- One side wall of a small box that houses a mains-fed temperature controller. Two cables leave through it in a common M16 gland. 300 a year.
- Datum: x from the box's rear face, z from the surface the box stands on.
- Floor and roof plates: M3 threads in their edges at x 6 and 35, at z 8 and z 99. The wall lies flat on these edges.
- Front and back plates fill x 0 to 2 and x 91 to 93. The box's top is at z 105.
- Inside, the controller fills x 27 to 91, z 31 to 75.
- Outside, a moving hood comes within 7.5 mm of those plate edges, everywhere forward of x 39. The gland stands out 16 mm.
- The wall must be earthed through its screws. Load: a tug on the cables.

The gland is the problem, because it sticks out further than the hood's gap allows. It has to lie behind x 39, and its cables need room to bend behind the controller. I put it in the lower rear corner: a 16.3 mm hole at x 14, z 23.

The wall itself is a flat plate, 88.6 × 104 mm, laser-cut from 1.5 mm aluminium sheet. That leaves 6 mm to the passing hood and is stiff enough for a gland close to two screws. It stops 0.2 mm short of the front and back plates and 1 mm above the surface below, so it drops in without fitting.

Four 3.4 mm holes match the threads in floor and roof. Anodising insulates, so the screw seats are masked and stay bare; a toothed washer under each head then earths the wall. Before coating it is tumbled, as the cut edges would be sharp.

CAD program (FreeCAD, mm):

```python
"""Box gland side, drawn lying flat: x from the box's rear face, y up from the surface the box stands on; z = 0 is the wall's outer face."""

import FreeCAD as App
import Part
from FreeCAD import Vector

CLEAR = {3: 3.4, 4: 4.5, 5: 5.5, 6: 6.6, 8: 9}
GLAND_THREAD = (16, 1.5)
BEAM_TOP = 493
COVER_T = 1.5
BOX_X = (35, 128)
BOX_TOP = 598
BOX_END_T = 2
BOX_SCREW_Z = (501, 592)
BOX_SIDE_SCREW_X = (41, 70)
BOX_GLAND_AT = (49, 516)


def drill(shape, points, d, depth):
    return shape.cut([Part.makeCylinder(d / 2, depth, p) for p in points])


BOX_L = BOX_X[1] - BOX_X[0]


def make_box_side():
    x0, x1 = BOX_END_T + 0.2, BOX_L - BOX_END_T - 0.2
    y0, y1 = 1, BOX_TOP - BEAM_TOP
    side = Part.makeBox(x1 - x0, y1 - y0, COVER_T, Vector(x0, y0, 0))
    corners = [e for e in side.Edges if e.BoundBox.ZLength > COVER_T / 2]
    side = side.makeFillet(1, corners)
    screws = [Vector(x - BOX_X[0], z - BEAM_TOP, 0) for x in BOX_SIDE_SCREW_X for z in BOX_SCREW_Z]
    return drill(side, screws, CLEAR[3], COVER_T)


side = make_box_side()
gland = Vector(BOX_GLAND_AT[0] - BOX_X[0], BOX_GLAND_AT[1] - BEAM_TOP, 0)
side = drill(side, [gland], GLAND_THREAD[0] + 0.3, COVER_T)

result = side
Part.show(result)
```
